Rain must not run down a metal collar into a robot's body. The collar passes through a plastic cover, and a flange is bolted on top of it; this part closes the gap between cover and flange.

Measured from the collar's axis and the cover's top face:
- collar 124 mm across;
- hole in the cover 126 mm across;
- flange underside 4 mm above the cover, flat out to 136 mm across and rounded beyond;
- neither neighbour turns.

The cover is thin plastic and must not be pressed down hard. The flange comes off for service, and the joint must seal again afterwards. Outdoor use, 150 pieces a year.

I cut a plain ring from 6 mm closed-cell EPDM foam of a soft grade; open-cell foam would soak up the rain and let it through at this squeeze. The flange closes it to 4 mm, a third of squeeze, which seals against an uneven formed cover without pressing it down hard: the soft grade gives about 0.05 N/mm² at that squeeze, or 100 N spread over the 2,060 mm² that bear on the cover. A firm grade would press several times as hard. Foam also springs back when the flange is lifted, though not fully after years under squeeze: a ring that stays below 5 mm, which leaves less than a fifth of squeeze, is replaced before the flange goes back on.

The bore is 125 mm, so the ring drops over the 124 mm collar and is centred by it. The outside is 136 mm, where the flange's flat underside ends; further out the rounding would leave the foam loose and let it hold water. On the cover, the ring bears from the edge of the 126 mm hole outward, a land 5 mm wide.

Nothing turns against it, so it needs no wearing face. Laser cutting makes both circles in one pass without a die.

The part in OpenSCAD (millimetres):

```openscad
// Collar washer.

$fn = 256;

COLLAR_D = 124;

rotate_extrude()
    polygon([
        [COLLAR_D / 2 + 0.5, 0],
        [COLLAR_D / 2 + 6, 0],
        [COLLAR_D / 2 + 6, 6],
        [COLLAR_D / 2 + 0.5, 6]
    ]);
```
